Two hardened levers of a gate nipper cross in a half lap, 6.96 mm thick over both, and need a pivot that holds them together for good while a 4 mm pin passes through it with an H7 fit. Measured from the back face, the rear lever has a counterbore 10 mm across and 0.81 mm deep, then a 7.5 mm hole up to 3.48 mm; the front lever has a 6 mm hole from there to the front face, where it ends in a 45° countersink 0.7 mm deep. Both holes have a 0.3 mm chamfer at their back end, and the 7.5 mm one has a 0.2 mm chamfer at its front end. The rear lever must swing freely, rocking less than 0.05 mm at its tip 24 mm away, and the pivot must stay fast in the front one. It carries 550 N across its axis at each cut, for ten million cuts, and nothing may stand above either face. We fit 4,000 a year.

The pivot must be hard where it bears and soft where it is closed, so I turn it from C10C, which hardens only where it is carburised. The case is 0.2 mm deep and stops 1.3 mm short of the front end. That end is riveted into the countersink and ground flush.

The 6.02 mm seat is a 0.02 mm press fit in the front lever, with a wall of 1 mm round the pin. Its shoulder bears on the lap face, so shoulder and riveted end grip the lever between them.

The journal is 7.48 mm, for 0.02 mm of play. Over 2.17 mm of straight bearing the pressure is 550 / (7.48 × 2.17) = 34 MPa. The flat head, 9.8 mm across and 0.8 mm thick, leaves 0.01 mm of end play, so the tip rocks by 0.01 × 24 / 9.8 = 0.024 mm.

In the soft end the bore widens from 4 to 4.2 mm, so that riveting can't tighten it on the pin. The press fit does tighten it: it closes the 4 mm bore by about 0.012 mm, which is the whole H7 tolerance, so I hone the bore to size after riveting.

The model, in CadQuery:

```python
"""Pivot sleeve. As riveted: it is tight in the front lever and grips it between shoulder and flare, is free in the rear one, and flush with both."""

import math
import cadquery as cq

slot = 7  # the blade slot of the nipper body; the blade is 7 +0 -0.05
slot_play = 0.04  # the blade swings in that slot
thick = slot - slot_play
lap = thick / 2
edge_break = 0.2
bore = 4  # H7, for the 4 mm blade pin of the nipper body
bore_chamfer = 0.4
seat_d = 6  # hole in the front lever
journal_d = 7.5  # hole in the rear lever
head_d = 10  # counterbore in the rear lever's back
head_height = 0.8  # the sleeve's flat head lies flush in it
seat_press = 0.02  # the sleeve is pressed into the front lever up to its shoulder
journal_play = 0.02  # between ground faces
head_play = 0.2  # round the head
step_r = 0.2  # in the roots of the sleeve's steps and of the counterbore
flare = 0.7  # the sleeve's end is riveted into a countersink and ground flush; it leaves a fine seam round the bore
soft_end = 1.3  # only this much of the sleeve stays soft for riveting
soft_bore = 4.2  # there the bore stands back from the pin, so that riveting leaves the fit alone
drill_point = 140  # at the foot of that wider bore
sleeve_seat_d = seat_d + seat_press
sleeve_journal_d = journal_d - journal_play
sleeve_head_d = head_d - head_play


def slope(angle):
    return math.tan(math.radians(angle))


def sleeve(end):
    """Hollow shoulder rivet; `end` is the section of its soft end, from the seat round to the bore."""
    inner, head, journal, seat = bore / 2, sleeve_head_d / 2, sleeve_journal_d / 2, sleeve_seat_d / 2
    section = (
        cq.Workplane("XZ")
        .moveTo(inner, bore_chamfer)
        .lineTo(inner + bore_chamfer, 0)
        .lineTo(head, 0)
        .lineTo(head, head_height - edge_break)
        .lineTo(head - edge_break, head_height)
        .lineTo(journal + step_r, head_height)
        .tangentArcPoint((-step_r, step_r))
        .lineTo(journal, lap)
        .lineTo(seat + step_r, lap)
        .tangentArcPoint((-step_r, step_r))
    )
    for point in end:
        section = section.lineTo(*point)
    return (
        section
        .lineTo(soft_bore / 2, thick - soft_end)
        .lineTo(inner, thick - soft_end - (soft_bore - bore) / 2 / slope(drill_point / 2))
        .close()
        .revolve(360, (0, 0, 0), (0, 1, 0))
    )


mouth, seat = bore / 2 + bore_chamfer, sleeve_seat_d / 2

result = sleeve([(seat, thick - flare), (seat + flare, thick), (mouth, thick), (soft_bore / 2, thick - mouth + soft_bore / 2)])
```
